In the side-brush drive of a robot vacuum cleaner, a compound gear links the motor's 12-tooth pinion to the 60-tooth output gear, reducing 5:1 and then 6:1, and turns at 900 rpm in grease on a fixed 2 mm steel pin. Heights count from the case's floor: the output gear lies from 1.3 to 5.3 mm at 17.5 mm from the pin, the motor's pinion from 5.7 to 8.8 mm at 18 mm, and a 4.4 mm thrust boss comes down to 8.9 mm from the cover, whose face is at 9.3 mm. Both partners are acetal, module 0.5, 20 degrees, with profile shifts of +0.25 on pinions and -0.25 on wheels; a 3.8 mm stub of the output gear rises past the idler to the cover, a jammed brush takes 0.15 N m at the output, and 100,000 idlers a year are needed.

The ratios fix 60 teeth toward the motor and 10 toward the output. Nylon is chosen because both partners are acetal, and unlike plastics wear each other less.

The 60-tooth wheel is 3 mm wide and lies over the output gear with 0.4 mm between them. Its tips reach 15.35 mm, which passes the output stub by 0.25 mm. The jam load on the small teeth is 0.15 N m / 15 mm = 10 N. Over 4 mm of width at module 0.5, with a form factor of 0.3, that gives 17 MPa, safe for nylon.

Below the pinion a 3.9 mm hub runs 0.1 mm off the floor, and above there is 0.2 mm to the thrust boss, so the gear floats without rubbing its teeth on the case.

The web is thinned to 2 mm to cool evenly. A 7.6 mm hub stays full height and takes the gate outside the thrust boss.

CAD program (FreeCAD, mm):

```python
"""Brush idler, upright on its pin's axis. z = 0 is the outside of the case's wall, 1.5 mm below the case's floor."""

import math
import FreeCAD as App
import Part
from FreeCAD import Vector

SIDES = (-1, 1)  # left, right
CASE_WALL = 1.5
SHIFT, BACKLASH = 0.25, 0.1  # profile shift; backlash in modules, each gear
PIN_D = 2
BRUSH_STAGES = [(0.5, 12, 60), (0.5, 10, 60)]
BRUSH_CASE_Z = 26
BRUSH_LAYERS = [(33.2, 36.2), (28.8, 32.8)]


def polar(r, angle):
    return Vector(r * math.cos(math.radians(angle)), r * math.sin(math.radians(angle)), 0)


def disc(d, start, end):
    return Part.makeCylinder(d / 2, abs(end - start), Vector(0, 0, min(start, end)))


def prism(outline, start, end):
    """The outline drawn from start to end along z."""
    return outline.translated(Vector(0, 0, min(start, end))).extrude(Vector(0, 0, abs(end - start)))


def tip_r(module, count, shift):
    return module * (count / 2 + 0.95 + shift)


def teeth(module, count, shift):
    """An involute spur gear of 20 degrees with a tooth on +x."""
    pressure = math.radians(20)
    base, tip, root = module * count / 2 * math.cos(pressure), tip_r(module, count, shift), module * (count / 2 - 1.25 + shift)

    def half(r):
        roll = math.acos(min(base / r, 1))
        return math.degrees((math.pi / 2 + 2 * shift * math.tan(pressure) - BACKLASH) / count + math.tan(pressure) - pressure - math.tan(roll) + roll)

    foot = base if base > root + 0.1 * module else root
    flank, step, edges = [foot, (foot + tip) / 2, tip], 360 / count, []
    for k in range(count):
        rising, falling = ([polar(r, k * step + way * half(r)) for r in flank] for way in SIDES)
        edges += [Part.Arc(*rising).toShape(), Part.LineSegment(rising[-1], falling[-1]).toShape(), Part.Arc(*reversed(falling)).toShape()]
        gap = [falling[0], polar(root, k * step + half(root)), polar(root, (k + 1) * step - half(root)), polar(foot, (k + 1) * step - half(foot))]
        gap = gap if foot > root else gap[1:3]
        edges += [Part.LineSegment(a, b).toShape() for a, b in zip(gap, gap[1:])]
    return Part.Face(Part.Wire(edges))


def pinion_teeth(stage):
    return teeth(stage[0], stage[1], SHIFT)


def wheel_teeth(stage):
    return teeth(stage[0], stage[2], -SHIFT)


def wheel_r(stage):
    return tip_r(stage[0], stage[2], -SHIFT)


def spur_wheel(stage, z0, z1, hub):
    """A wheel whose web is thinned from the face at z1."""
    floor = z0 + math.copysign(2, z1 - z0)
    web = disc(2 * wheel_r(stage) - 4.4 * stage[0] - 3.2, z1, floor)
    return prism(wheel_teeth(stage), z0, z1).cut(web.cut(disc(hub, z1, floor)))


GATE_HUB = 7.6

(b0, b1), (a0, a1) = [(low - BRUSH_CASE_Z, high - BRUSH_CASE_Z) for low, high in BRUSH_LAYERS]
gear = spur_wheel(BRUSH_STAGES[0], b0, b1, GATE_HUB)
gear = gear.fuse(prism(pinion_teeth(BRUSH_STAGES[1]), b0, a0 - 0.2))
gear = gear.fuse(disc(3.9, a0, CASE_WALL + 0.1))
gear = gear.cut(disc(PIN_D + 0.1, 0, b1 + 1))

result = gear.removeSplitter()
Part.show(result)
```
